The front end shield of a robot servo motor stands in the gearbox and carries the front bearing, the brake and the oil seal. Heights run from the motor's flange face toward the pinion.

- Housing seat: 102 mm bore, from 0 to -7.5. It must carry the side load; screw friction can't.
- Housing lugs: three M4 threads on an 82 mm circle at 30°, 150° and 270°, reached from the front.
- Joint seal: O-ring 99 x 1.5.
- Bearing: 62 mm outside, from 25.5 to 42.5; 2,650 N radial, 730 N axial either way. Its inner ring and circlip turn freely up to 44.
- Brake: 93 mm across, from -6.5 to its front face at 25; three M4 screws on the same circle at 90°, 210° and 330°. Through a 0.5 mm shim it holds the bearing's outer ring against axial load toward the motor.
- Shaft seal: 35 mm outside, from 46 to 52.
- Room: 111 mm bore, to 63.
- Gearbox oil in front; 6,000 a year.

The bearing, the brake and the housing seat must share one axis, so all three are turned in one chucking on a pressure die casting in A380.

The spigot is 102.1 mm in a 102 mm seat. This press fit takes the side load, provided that pairs at the loose end of their tolerances are sorted out. A 110 mm collar stops it at the flange face, and a groove in the spigot holds the O-ring.

Die casting wants even walls. The outer wall is 5 to 6 mm, and the solid metal round the bearing is cored away: six reliefs in its shoulder, and three kidney pockets in the front face. Six ribs remain at the shoulder for the axial load. Six 4 mm spokes join the bearing's boss to the screw bosses and the outer wall, to carry the radial load.

The long screw holes are cored from both ends and then drilled 4.5 mm. Their front ends get spot faces for sealing washers. The seal's boss is 42 mm across and ends at 60 mm, inside the room.

CAD program (FreeCAD, mm):

```python
"""Nose."""

import FreeCAD as App
import Part
from FreeCAD import Vector
from math import asin, cos, degrees, radians, sin, tan

stock = 0.4
lead_in = 0.5
pitch_of = {3: 0.5, 4: 0.7, 5: 0.8, 12: 1}
clear_of = {3: 3.4, 4: 4.5}
drill_point = 140
flange_w = 128
pilot_d = 102
tie_r = 41
tie_angle = 30
collar_d, collar_t, spigot_z = 110, 2.5, -7.2
spigot_r = (pilot_d + 0.1) / 2  # tight in its seat: the spigot, not the screws' friction, takes the tooth force
nose_groove_d, nose_groove_z, nose_groove_w = 99.6, -5.2, 2  # ISO 3601 groove for an O-ring 99 x 1.5
nose_root_d, nose_d, nose_z, nose_edge = 105.2, 102.4, 52.5, 1.6
rim_d, rim_z, rim_edge = 97.5, 57.5, 2.5
pad_w, pad_z, pocket_z, pocket_corner = 22, 56.5, 54, 6.5
spot_d, spot_z = 9.5, 55.5  # spot faces for the bonded seals
seal_boss_d, seal_boss_z = 42, 60
nose_wall_z, nose_room_d, front_boss_d, spoke_t, shoulder_rib = 51, 95.2, 68.5, 4, 4  # the bearing's shoulder is cored out to six ribs
seal_d = 35
seal_z = 46
seal_lip_d = 31
front_od = 62
front_w = 17
front_z = 25.5
front_relief, relief_z = 54, 44.5  # room for its inner ring and circlip
nose_boss_d, brake_angle, brake_depth = 9, 90, 12  # screw bosses and brake screws
cap_shim_t = 0.5
brake_d = 93
brake_z = front_z - cap_shim_t


def polar(r, angle):
    return r * cos(radians(angle)), r * sin(radians(angle))


def outline(corners):
    """A closed outline in the XZ plane; a third number rounds that corner."""
    points = [Vector(c[0], 0, c[1]) for c in corners]
    bends = []
    for k, corner in enumerate(corners):
        p = points[k]
        if len(corner) == 2:
            bends.append([p])
            continue
        r = corner[2]
        back = (points[k - 1] - p).normalize()
        ahead = (points[(k + 1) % len(points)] - p).normalize()
        half = back.getAngle(ahead) / 2
        bends.append([p + back * (r / tan(half)),
                      p + (back + ahead).normalize() * (r / sin(half) - r),
                      p + ahead * (r / tan(half))])
    edges = []
    for k, bend in enumerate(bends):
        edges.append(Part.LineSegment(bends[k - 1][-1], bend[0]).toShape())
        if len(bend) == 3:
            edges.append(Part.Arc(*bend).toShape())
    return Part.Face(Part.Wire(edges))


def turned(corners):
    return outline(corners).revolve(Vector(0, 0, 0), Vector(0, 0, 1), 360)


def tapped(d, depth):
    """The room of a blind tapped hole, from z = 0 up: thread, three pitches of core hole, drill point."""
    core, floor = (d - pitch_of[d]) / 2, depth + 3 * pitch_of[d]
    return turned([(0, 0), (d / 2, 0), (d / 2, depth), (core, depth), (core, floor), (0, floor + core / tan(radians(drill_point / 2)))])


def around(shape, count, start=0):
    """Copies of a shape, evenly spaced about the Z axis."""
    return [shape.rotated(Vector(0, 0, 0), Vector(0, 0, 1), start + k * 360 / count) for k in range(count)]


def drafted(section, z, end_z, taper):
    """A solid from z to end_z; section(z, inset) draws its outline."""
    return Part.makeLoft([section(z, 0), section(end_z, abs(end_z - z) * tan(radians(taper)))], True, True)


def block(x, length, width, z, end_z, taper):
    """A drafted block, centred at x on the X axis."""
    def section(z, inset):
        a, b = length / 2 - inset, width / 2 - inset
        return Part.makePolygon([Vector(x - a, -b, z), Vector(x + a, -b, z), Vector(x + a, b, z), Vector(x - a, b, z), Vector(x - a, -b, z)])
    return drafted(section, z, end_z, taper)


def lobe(r, d, to_r, z, end_z, taper):
    """A round boss at radius r, tied to the wall at to_r."""
    def section(z, inset):
        b = d / 2 - inset
        return Part.Wire([
            Part.LineSegment(Vector(r, -b, z), Vector(to_r, -b, z)).toShape(),
            Part.Arc(Vector(to_r, -b, z), Vector(to_r + b, 0, z), Vector(to_r, b, z)).toShape(),
            Part.LineSegment(Vector(to_r, b, z), Vector(r, b, z)).toShape(),
            Part.Arc(Vector(r, b, z), Vector(r - b, 0, z), Vector(r, -b, z)).toShape()])
    return drafted(section, z, end_z, taper)


def pocket(inner_r, outer_r, rib, corner, span, z, end_z, taper):
    """A ring's sector between two ribs, the first along +X and the next at the angle span."""
    def section(z, inset):
        r0, r1, y, r = inner_r + inset, outer_r - inset, rib / 2 + inset, corner - inset
        a0, a1 = degrees(asin((y + r) / (r0 + r))), degrees(asin((y + r) / (r1 - r)))
        x0, x1 = polar(r0 + r, a0)[0], polar(r1 - r, a1)[0]
        u0, v0 = polar(r, 225 + a0 / 2)
        u1, v1 = polar(r, a1 / 2 - 45)
        side = [polar(r0, a0), (x0 + u0, y + r + v0), (x0, y), (x1, y), (x1 + u1, y + r + v1), polar(r1, a1)]
        c, s = polar(1, span)
        p = [Vector(px, py, z) for px, py in side]
        q = [Vector(px * c + py * s, px * s - py * c, z) for px, py in side]
        return Part.Wire([
            Part.Arc(p[0], p[1], p[2]).toShape(),
            Part.LineSegment(p[2], p[3]).toShape(),
            Part.Arc(p[3], p[4], p[5]).toShape(),
            Part.Arc(p[5], Vector(*polar(r1, span / 2), z), q[5]).toShape(),
            Part.Arc(q[5], q[4], q[3]).toShape(),
            Part.LineSegment(q[3], q[2]).toShape(),
            Part.Arc(q[2], q[1], q[0]).toShape(),
            Part.Arc(q[0], Vector(*polar(r0, span / 2), z), p[0]).toShape()])
    return drafted(section, z, end_z, taper)


def nose_casting():
    pilot_r, bearing_r, seat_z = brake_d / 2 - 0.3, front_od / 2 - 0.3, front_z + front_w - stock
    casting = turned([
        (nose_room_d / 2, spigot_z - stock), (pilot_d / 2 + 0.3, spigot_z - stock), (pilot_d / 2 + 0.5, -stock), (collar_d / 2 + 0.5, -stock),
        (collar_d / 2 + 0.3, collar_t), (nose_root_d / 2, collar_t, 1.8), (nose_d / 2, nose_z, nose_edge), (rim_d / 2, nose_z, 0.6), (rim_d / 2 - 0.4, rim_z, rim_edge),
        (tie_r + 1, rim_z, 1), (tie_r, pad_z), (seal_boss_d / 2, pad_z), (seal_boss_d / 2 - 0.4, seal_boss_z, 1.2), (seal_d / 2 - 0.3, seal_boss_z),
        (seal_d / 2 - 0.8, seal_z + stock), (seal_lip_d / 2 - 0.5, seal_z + stock), (seal_lip_d / 2 - 0.3, relief_z - stock), (front_relief / 2 - 0.5, relief_z - stock),
        (front_relief / 2 - 0.3, seat_z), (bearing_r - 0.6, seat_z), (bearing_r, brake_z - stock), (front_boss_d / 2 - 0.4, brake_z - stock),
        (front_boss_d / 2 + 0.4, nose_wall_z, 1.5), (pilot_r - 0.7, nose_wall_z, 2), (pilot_r, brake_z - 9), (pilot_r + 1, brake_z - 10)])
    # six screw bosses, and spokes from them to the bearing's boss
    boss = lobe(tie_r, nose_boss_d, 45.7, nose_wall_z + 0.5, brake_z - stock, 1)
    spoke = block(front_boss_d / 2 + 1, 7, spoke_t, nose_wall_z + 0.5, brake_z - stock, 1)
    casting = casting.fuse(around(boss.fuse(spoke), 6, tie_angle)).removeSplitter()
    relief = pocket(seal_boss_d / 2 - 0.5, bearing_r - 0.7, shoulder_rib, 2, 60, seat_z - 0.5, nose_wall_z - 0.5, 3)
    casting = casting.cut(around(relief, 6))
    front_pocket = pocket(seal_boss_d / 2 + 0.1, tie_r + 0.8, pad_w - 2, pocket_corner, 120, rim_z + 0.5, pocket_z, 15)
    casting = casting.cut(around(front_pocket, 3, tie_angle))
    pad = block(tie_r + 4, 14, pad_w, pad_z, pad_z + 2, -45)
    return casting.cut(around(pad, 3, tie_angle)).removeSplitter()


nose_outside = [(spigot_r - lead_in, spigot_z), (spigot_r, spigot_z + lead_in), (spigot_r, 0), (collar_d / 2, 0), (collar_d / 2, collar_t + 1)]
nose_inside = [(brake_d / 2 + lead_in, brake_z - 10), (brake_d / 2, brake_z - 8), (brake_d / 2, brake_z),
               (front_od / 2 + lead_in, brake_z), (front_od / 2, brake_z + lead_in), (front_od / 2, front_z + front_w), (front_relief / 2, front_z + front_w),
               (front_relief / 2, relief_z), (seal_lip_d / 2, relief_z), (seal_lip_d / 2, seal_z + 1)]
seal_seat = [(seal_d / 2 + lead_in, seal_boss_z), (seal_d / 2, seal_boss_z - 1.2), (seal_d / 2, seal_z)]

nose = nose_casting()
nose = nose.cut(Part.makeCylinder(flange_w / 2, stock + 1, Vector(0, 0, spigot_z - stock - 1)))
nose = nose.cut(turned([*nose_outside, (flange_w / 2, collar_t + 1), (flange_w / 2, spigot_z)]))
groove_base = Vector(0, 0, nose_groove_z)
groove = Part.makeCylinder(collar_d / 2, nose_groove_w, groove_base).cut(Part.makeCylinder(nose_groove_d / 2, nose_groove_w, groove_base))
nose = nose.cut(groove)
nose = nose.cut(turned([(0, nose_inside[0][1]), *nose_inside, (0, nose_inside[-1][1])]))
nose = nose.cut(turned([(0, seal_boss_z), *seal_seat, (0, seal_z)]))
screw_hole = Part.makeCylinder(clear_of[4] / 2, pad_z - brake_z + 2, Vector(tie_r, 0, brake_z - 1))
spot_face = Part.makeCylinder(spot_d / 2, pad_z + 1 - spot_z, Vector(tie_r, 0, spot_z))
nose = nose.cut(around(screw_hole, 3, tie_angle))
nose = nose.cut(around(spot_face, 3, tie_angle))
brake_hole = tapped(4, brake_depth).translated(Vector(tie_r, 0, brake_z))
nose = nose.cut(around(brake_hole, 3, brake_angle))

result = nose.removeSplitter()
Part.show(result)
```
